- Two of these form the fork in which a gripper tilts, at the foot of a hanging arm.
- Datum: the tilt axis.
- Above: a steel end plate, 70 mm square, its underside 85 mm over the axis. The fork may not be wider than it.
- Between the two: the gripper's hub with its bushes, 45 mm across in all.
- Pin: 24.96 mm, through both.
- The gripper's flat top passes 55 mm from the axis through 90° of tilt.
- Thin guards lie on the outer faces, with M5 screws 22 mm behind the axis, 45 and 70 mm above it.
- Load on the pin: 6.7 kN at most, shared by both.
- 80 a year.

Within 70 mm of width, a 45 mm hub leaves 12.5 mm a side. A 12 mm plate uses nearly all of it and gives the hub 0.5 mm play at each side.

Each plate is 65 mm wide and 115 mm high, laser-cut from S235 and welded to the end plate. It ends 30 mm below the axis. At the end plate's full 70 mm width, its lower corners would be 46 mm from the axis, inside the 55 mm at which the gripper's top passes. That would clear, but it would not be safe: the gripper's top rises in front of the plate, and the gap at the lower front corner would close from 25 to 9 mm, which can crush a finger. The front edge therefore stands 5 mm behind the end plate's, 30 mm from the axis, and the lower front corner is rounded to a radius of 30 mm about the axis. The gap then stays at 25 mm or more, and the stress beside the hole rises only from 6 to 7 MPa. The lower rear corner needs no such rounding, because the gripper's top sinks away from it.

Strength is no problem. Half of 6.7 kN on a 25 mm hole, 12 mm thick, is 11 MPa of pressure, and 7 MPa in the steel beside the hole.

Alignment matters more, because welding moves the plates. The pin's holes are therefore drilled and reamed through both in line afterwards, and the two M5 threads for the guard follow in the same work. The thickness gives those screws plenty of thread. Reaming does not restore the gap between the plates, though: if both lean in by 0.35°, the hub's 0.5 mm of play at each side is gone. The plates are therefore welded with a 46 mm spacer clamped between them and, if the hub does not pass afterwards, straightened before the holes are drilled.

The model, in CadQuery:

```python
"""Fork plate, lying flat: the tilt axis is at x = 0, y = 465; x runs forward and y up."""

import cadquery as cq

TILT_Z = 465
BUSH = (25, 32, 20, 39, 3.5)  # ISO 2795 flanged bronze bush: bore, outside, length, flange, its thickness
ARM = 70
FORK_T = 12
FORK_LOW = 435
FORK_TOP = 550
FORK_FRONT = 30  # from the tilt axis: the gripper's top passes at 55, and the gap of 25 spares a finger
GUARD_SCREWS = [(-22, 535), (-22, 510)]

corner = "|Z and >X and <Y"  # the lower front one is rounded about the tilt axis

result = (
    cq.Workplane("XY", origin=(-ARM / 2, FORK_LOW, 0))
    .box(ARM / 2 + FORK_FRONT, FORK_TOP - FORK_LOW, FORK_T, centered=False)
    .edges("|Z and (not (>X and <Y))")
    .fillet(2)
    .edges(corner)
    .fillet(FORK_FRONT)
    .faces(">Z")
    .workplane(origin=(0, 0, 0))
    .pushPoints([(0, TILT_Z)])
    .hole(BUSH[0])
    .faces(">Z")
    .workplane(origin=(0, 0, 0))
    .pushPoints(GUARD_SCREWS)
    .hole(5)
)
```
